Outgoing 400 V cables enter a switchboard from a damp trench, through a floor opening 380 mm wide and 160 mm deep that must be closed round them. Four cables come in M63 glands, which need holes of 63.4 mm, and one earth lead passes a grommet for a 40 mm hole. The earth lead rises 120 mm left of the opening's middle and 50 mm behind it; the four glands should stand in a row in front of it. The floor has pilot holes for four 4.2 mm tapping screws at ±205 and ±70 mm from the same middle. Close under the floor a steel beam crosses the opening from front to back, from 142.5 to 197.5 mm right of that middle, and no cable can rise there. Installers fit the cables on site and may have to take the closure out. Yearly need: 200.

Damp rises from the trench and installers may cut the closure to suit their cables, so I want a sheet that doesn't depend on paint. Aluminium 5052 of 2 mm stays bare and cuts easily. It is laser-cut flat, with no folds.

The plate is 430 x 210 mm and laps the opening by 25 mm all round. Its four screw holes are 4.5 mm, over the floor's pilots, 10 mm in from the plate's ends.

The gland holes stand at 76 mm pitch, which leaves 12.6 mm of metal between them. The row lies 35 mm in front of the middle and runs from -150 to +78 mm, so every gland hole falls inside the floor's opening, the outermost by 8 mm. It is set off to the left because of the beam: the last hole ends 33 mm short of it, where a centred row would run 3 mm over it. The 40 mm hole for the earth lead lies behind the row, with 38 mm of sheet to the nearest gland hole.

The model, in OpenSCAD:

```openscad
// Cable entry plate, with its underside on z = 0.
// The origin lies at the switchboard's front, 140 mm in front of the middle
// of the floor's opening; x runs to the right and y inward.

$fn = 96;

SCREW_HOLE = 4.5;
LV_FLOOR_HOLE = [380, 160];
LV_CABLES_IN = 140;
GROMMET_HOLE = 40;
ENTRY_T = 2;
ENTRY_RIM = 25;
ENTRY_HOLE = 63.4;
ENTRIES = [for (x = row(4, 76, -36)) [x, 105]];
EARTH_ENTRY = [-120, 190];
CORNER_R = 5;

// Evenly spaced places about a middle.
function row(count, pitch, middle = 0) =
    [for (k = [0 : count - 1]) middle + (k - (count - 1) / 2) * pitch];

function both(half) = [-half, half];

function entry_screws() =
    [for (x = both(LV_FLOOR_HOLE[0] / 2 + ENTRY_RIM - 10),
          y = row(2, LV_FLOOR_HOLE[1] - 20, LV_CABLES_IN)) [x, y]];

// Round holes along z, each centred on its point.
module holes(points, d, length = 20) {
    for (p = points)
        translate(p) cylinder(d = d, h = length, center = true);
}

module rounded_rectangle(size, r) {
    offset(r = r) square([size[0] - 2 * r, size[1] - 2 * r], center = true);
}

difference() {
    translate([0, LV_CABLES_IN, 0])
        linear_extrude(height = ENTRY_T)
            rounded_rectangle([for (size = LV_FLOOR_HOLE) size + 2 * ENTRY_RIM], CORNER_R);
    holes(ENTRIES, ENTRY_HOLE);  // for M63 glands on the outgoing cables
    holes([EARTH_ENTRY], GROMMET_HOLE);
    holes(entry_screws(), SCREW_HOLE);
}
```
